A floor robot's dust bin slides in from the rear, and this part covers the bay, guides the bin and gives its latch something to catch. Heights are from the floor, x and y from the body's centre, rear toward +y. The bin's top is at z 66, and its side rails reach x ±102 and run on walls with tops at z 61.5. The bay's front wall, y 67.8 to 69.4, and four bosses for 2.2 mm screws at (±107.5, 75) and (±107.5, 108) end at z 66.6. The bin's hook is 12 wide. Its nose faces rearward at y 123.95 and hangs down to z 69.0; its arm passes at z 70.8, and the latch lifts both by 2 mm. Someone may tug the shut bin with 30 N. A reed switch, 5 by 14 by 4, must sit above the bin's magnet at (−13, 122). Ribs overhead start at z 73.5, except one on each side at y 67.8 to 69.6, x 26 to 99 from the middle, which comes down to z 68.7 and props the top shell on this part when someone presses on it. The body's rear wall is round, with its inside at a radius of about 160. Yearly: 50,000.

The job is a flat lid with a few exact edges, so a plain ABS moulding without slides does it. The plate is 2 thick from z 66.6, which leaves 0.6 mm over the bin. Ribs 1.5 high on top, three along each side and two across, stiffen it.

Side skirts stand at x ±102.4, 0.4 mm outside the rails, and steer the bin straight onto its seals. They stop 0.3 mm above the walls.

The catch is a bar 30 wide and 2 thick at y 124 to 126, up to z 70.4. The hook's nose laps it by 1.4 mm, and a 2 mm lift clears it by 0.6. A 30 N tug bends its root with about 4 MPa over the hook's width.

Two small walls, 0.1 mm clear of the reed switch on each side, line it up, and glue holds it at (−13, 115), so that its rear end lies over the magnet, 2.6 mm above it.

CAD program (build123d, mm):

```python
"""Bay roof. Holds the bin down on its rails and carries the latch's catch."""

import math
from build123d import *

THIN = 2.0
DRAFT = 0.6
SMALL_CLEAR = 2.5
SIDES = (1, -1)  # left, right
RADIUS = 163
BIN_X = 99
BAY_WALL = (67.2, 70)
BIN_RAIL = 61.6
BIN_RAIL_W = 3
ROOF_Z, ROOF_REAR, ROOF_SCREWS = 66.6, 126, [(s * 107.5, y) for y in (75, 108) for s in SIDES]
CATCH_TOP = 70.4
BIN_MAGNET = (-13, 122)
REED = (5, 14, 4)
REED_AT = (BIN_MAGNET[0], BIN_MAGNET[1] - REED[1] / 2)


def polar(r, angle, at=(0, 0)):
    return at[0] + r * math.cos(math.radians(angle)), at[1] + r * math.sin(math.radians(angle))


def rect(x0, x1, y0, y1, r=0):
    with BuildSketch() as sketch:
        with Locations(((x0 + x1) / 2, (y0 + y1) / 2)):
            RectangleRounded(abs(x1 - x0), abs(y1 - y0), r) if r else Rectangle(abs(x1 - x0), abs(y1 - y0))
    return sketch.sketch


def disc(d, *places):
    with BuildSketch() as sketch:
        with Locations(*(places or [(0, 0)])):
            Circle(d / 2)
    return sketch.sketch


def outline(*points, r=0):
    """A closed outline; a pair of points is an arc through the first to the second; r rounds the corners."""
    edges, last = [], points[0]
    for point in (*points[1:], points[0]):
        if isinstance(point[0], tuple):
            edges.append(Edge.make_three_point_arc(last, *point))
            last = point[1]
        elif math.dist(point, last) > 1e-6:
            edges.append(Edge.make_line(last, point))
            last = point
    face = Face(Wire(edges))
    face = face if face.normal_at().Z > 0 else -face
    return Sketch([face.fillet_2d(r, face.vertices()) if r else face])


def hull(*circles):
    """The outline round circles (x, y, r), given anticlockwise."""
    ways = [math.degrees(math.atan2(b[1] - a[1], b[0] - a[0]) - math.acos((a[2] - b[2]) / math.dist(a[:2], b[:2]))) for a, b in zip(circles, circles[1:] + circles[:1])]
    points = []
    for k, (x, y, r) in enumerate(circles):
        start, sweep = ways[k - 1], (ways[k] - ways[k - 1]) % 360
        points += [polar(r, start, (x, y)), (polar(r, start + sweep / 2, (x, y)), polar(r, start + sweep, (x, y)))]
    return outline(*points)


def paired(sketch):
    """An outline and its mirror image on the other side."""
    return sketch + sketch.mirror(Plane.YZ)


def drafted(sketch, z0, z1, draft=DRAFT, on=Plane.XY):
    """The outline at z0, extruded to z1 and narrowing on its way by the draft."""
    solids = []
    for face in sketch.faces():
        solid = Solid.extrude(face.moved(Pos(0, 0, z0)), (0, 0, z1 - z0))
        if draft:
            flanks = [f for f in solid.faces() if abs(f.normal_at().Z) < 0.5]
            solid = solid.draft(flanks, Plane((0, 0, z0), z_dir=(0, 0, z1 - z0)), draft)
        solids.append(solid.moved(on.location))
    return Part(solids)


def pad(sketch, z0, z1, draft=DRAFT, on=Plane.XY, mode=Mode.ADD):
    add(drafted(sketch, z0, z1, draft, on), mode=mode)


def pocket(sketch, mouth, floor, draft=DRAFT, on=Plane.XY):
    pad(sketch, mouth, floor, draft, on, Mode.SUBTRACT)


def holes(d, places, z0, z1, on=Plane.XY):
    pocket(disc(d, *places), z0, z1, 0, on)


edge, top = BIN_X + BIN_RAIL_W + 0.4, ROOF_Z + THIN
plan = (rect(-edge - THIN, edge + THIN, BAY_WALL[0], ROOF_REAR) & disc(2 * RADIUS - 7)) + [hull((0, y, 4), (x, y, 3)) for x, y in ROOF_SCREWS]
with BuildPart() as roof:
    pad(plan, ROOF_Z, top, 0)
    pad(paired(rect(edge, edge + THIN, BAY_WALL[1], 112)), ROOF_Z, BIN_RAIL + 0.2)
    pad(rect(-15, 15, ROOF_REAR - 2, ROOF_REAR), top, CATCH_TOP, 0)
    pad(paired(Sketch() + [rect(x - 0.6, x + 0.6, 72, 120) for x in (20, 45, 70)]) + [rect(-95, 95, y - 0.6, y + 0.6) for y in (80, 98)], top, top + 1.5, 0)
    pad(Pos(*REED_AT) * paired(rect(REED[0] / 2 + 0.1, REED[0] / 2 + 1.3, -4, 4)), top, top + 2, 0)  # seat of the reed switch
    holes(SMALL_CLEAR, ROOF_SCREWS, ROOF_Z, top)

result = roof.part
```
